- Lifts one corner of a 216 g racing quadcopter; turns clockwise seen from above.
- Datum: the motor's seat, z = 0, 9.2 mm across.
- A stud stands 14 mm above the seat: 5 mm plain for the first 6 mm, then M5, with a 0.4 mm fillet at its foot. A flanged lock nut 6.5 mm high and 11.8 mm across clamps the part and should end level with the stud.
- Three inches across; the tips pass 2 mm from a body post.
- 35,000 rpm. The motor gives 0.043 N m at most. Wanted: at least 2.65 N standing, and useful pull at racing speed.
- Hits gates, floors and grass; it should bend before it shatters.
- Must run balanced, with nothing proud on the seat.
- 4,000 a year.

A twisted blade at 4,000 a year calls for injection moulding, and polycarbonate for its toughness in crashes.

Three blades reach 38.1 mm radius. They twist from 45° near the hub to 24° at the tip, and the chord peaks at 12.4 mm. I estimate 3.9 N at 0.036 N m standing and 2.7 N at 40 m/s, where the motor's torque falls slightly short; both are to be tested.

Each blade weighs about 0.5 g with its centre near 19 mm, so at 35,000 rpm it pulls 130 N. The root swells to 2.5 mm, and over its 15 mm² that is 9 MPa before bending. Further out the blade stays 1.3 mm thick almost to the tip so that the plastic fills it; a thinner tip would be lighter.

The hub is 7.5 mm high, the stud less the nut. Only a 2 mm land near the seat fits the stud closely; above it the bore opens with draft. A lead-in clears the stud's fillet.

Between and above the blades, the hub's side narrows by 1° towards the top. Under the blades, where only the lower half of the mould can shape it, that slope would make an undercut of up to 0.1 mm. So the side there widens by 1° from the seat up to the blade instead, alike under all three. This wider part is 10.8 mm across at the seat, against 10.7 mm elsewhere, and reaches nearly 0.2 mm past the blade's edges, so that no strip of undercut is left.

The gate sits on a small lug 5.6 mm from the axis, outside the seat. Each blade has the same lug, for balance.

The part in build123d (millimetres):

```python
"""Propeller CW."""

from math import cos, radians, sin, sqrt, tan
from build123d import *

UP = (Align.CENTER, Align.CENTER, Align.MIN)
DRAFT = 1
STUD_D = 5
PROP_HUB_D, PROP_HUB_H, BLADES = 10.7, 7.5, 3
PROP_BORE, PROP_LEAD, PROP_LAND = STUD_D, 0.5, 2  # a short land at the seat is a push fit on the stud's plain shank, and centres it
GATE_R, GATE_ANGLE = 5.6, 6  # outside the bell's seat, so that its vestige hangs free
LUG_W, LUG_H, LUG_SLOPE = 1.4, 2.7, 50  # one under each blade's root, for balance; it ends inside the blade, and one of them takes the gate
SKIRT_D, SKIRT_L, SKIRT_W, SKIRT_Y, SKIRT_SLOPE = 10.8, 3.4, 5.3, 0.55, 46  # the hub's side under each blade, a little wider than the blade's root
TRAILING_EDGE = 0.3
BLADE_T = 1.3  # kept out to the tip and nearly back to the trailing edge, so that polycarbonate fills the blade
SWELL = [(0, 0), (0.04, 0.38), (0.1, 0.7), (0.2, 0.87), (0.4, 0.96), (0.65, 1), (0.88, 0.83), (0.97, 0.47)]  # share of the chord from the trailing edge, share of the thickness
BLADE = [  # radius; trailing edge ahead, high; chord, its angle; thickness; camber
    (3, -1.4, 1.2, 5.6, 46, 2.8, 0.6),  # the root swells into the hub, and stands in the line of the blade's centrifugal pull
    (5, -1.9, 1.0, 7.0, 45, 2.5, 0.6),
    (7.5, -2.4, 0.7, 9.7, 44, 2.0, 0.6),
    (13, -3.3, 0.4, 12.4, 42, 1.4, 0.7),
    (19, -3.0, 0.8, 12.3, 37.5, BLADE_T, 0.7),
    (25, -2.4, 1.4, 11.1, 33, BLADE_T, 0.6),
    (30, -1.6, 1.9, 9.5, 29.5, BLADE_T, 0.5),
    (33.5, -0.9, 2.2, 8.3, 27, BLADE_T, 0.4),
    (35.5, -0.4, 2.2, 7.1, 25.5, BLADE_T, 0.3),
    (37, -0.2, 1.8, 5.0, 24.5, BLADE_T, 0.2),
    (38.1, -0.3, 1.0, 1.4, 24, BLADE_T, 0.0)]


def turned(profile):
    """A solid about z from its half section (radius, height)."""
    with BuildPart(mode=Mode.PRIVATE) as piece:
        with BuildSketch(Plane.XZ) as section:
            Polygon(*profile, align=None)
        revolve(section.sketch, Axis.Z)
    return piece.part


def camber_point(row, s, hand=1):
    """On a blade section's mean line; s runs from 0 at the trailing edge to 1 at the leading edge."""
    radius, trail_y, trail_z, chord, angle, _, camber = row
    return Vector(radius, hand * (trail_y + s * chord * cos(radians(angle))), trail_z + s * chord * sin(radians(angle)) + 4 * camber * s * (1 - s))


def aerofoil(row, hand):
    """One curve from the trailing edge over the back, round the nose and along the face. The nose is foremost on the mean line, where the mould parts."""
    angle, thickness = row[4:6]
    half = lambda s, share: (share * thickness + (1 - share) * TRAILING_EDGE * (1 - s)) / 2 / cos(radians(angle))
    stations = [*[(s, share, 1) for s, share in SWELL], (1, 0, 0), *[(s, share, -1) for s, share in reversed(SWELL)]]
    points = [camber_point(row, s, hand) + Vector(0, 0, side * half(s, share)) for s, share, side in stations]
    skin = Edge.make_spline(points, parameters=[1 - side * sqrt(1 - s) for s, _, side in stations])
    return Face(Wire([skin, Edge.make_line(points[-1], points[0])]))


def propeller_bore():
    bore, land_top = PROP_BORE / 2, PROP_LEAD + PROP_LAND
    return turned([(0, 0), (bore + PROP_LEAD, 0), (bore, PROP_LEAD), (bore, land_top), (bore + (PROP_HUB_H - land_top) * tan(radians(DRAFT)), PROP_HUB_H), (0, PROP_HUB_H)])


def gate_spot(hand):
    return Vector(GATE_R, 0, 0).rotate(Axis.Z, hand * GATE_ANGLE)


def gate_lug(hand):
    with BuildPart(mode=Mode.PRIVATE) as lug:
        with BuildSketch() as foot:
            with Locations(gate_spot(hand) - Vector(LUG_W / 2, 0)):
                SlotCenterToCenter(LUG_W, LUG_W)
        extrude(foot.sketch, amount=PROP_HUB_H, taper=-DRAFT)
        split(bisect_by=Plane(gate_spot(hand) + Vector(0, 0, LUG_H), z_dir=Vector(0, 0, 1).rotate(Axis.X, hand * LUG_SLOPE)), keep=Keep.BOTTOM)
    return lug.part


def hub_skirt(hand):
    """The hub's side under one blade, where the mould's lower half shapes it: it widens from the seat up, and ends inside the blade."""
    with BuildPart(mode=Mode.PRIVATE) as skirt:
        with BuildSketch() as foot:
            with Locations((PROP_HUB_D / 2, hand * SKIRT_Y)):
                Rectangle(SKIRT_L, SKIRT_W)
        extrude(foot.sketch, amount=PROP_HUB_H, taper=DRAFT)
        Cone(SKIRT_D / 2, SKIRT_D / 2 + PROP_HUB_H * tan(radians(DRAFT)), PROP_HUB_H, align=UP, rotation=(0, 0, 180), mode=Mode.INTERSECT)
        split(bisect_by=Plane(camber_point(BLADE[1], 0, hand), z_dir=Vector(0, 0, 1).rotate(Axis.X, hand * SKIRT_SLOPE)), keep=Keep.BOTTOM)
    return skirt.part


def propeller_blade(hand):
    with BuildPart(mode=Mode.PRIVATE) as blade:
        loft([aerofoil(row, hand) for row in BLADE])
    return blade.part


hand = -1

with BuildPart() as prop:
    Cone(PROP_HUB_D / 2, PROP_HUB_D / 2 - PROP_HUB_H * tan(radians(DRAFT)), PROP_HUB_H, align=UP, rotation=(0, 0, -50 * hand))
    with PolarLocations(0, BLADES):
        add(hub_skirt(hand))
        add(propeller_blade(hand))
        add(gate_lug(hand))
    add(propeller_bore(), mode=Mode.SUBTRACT)

result = prop.part
```
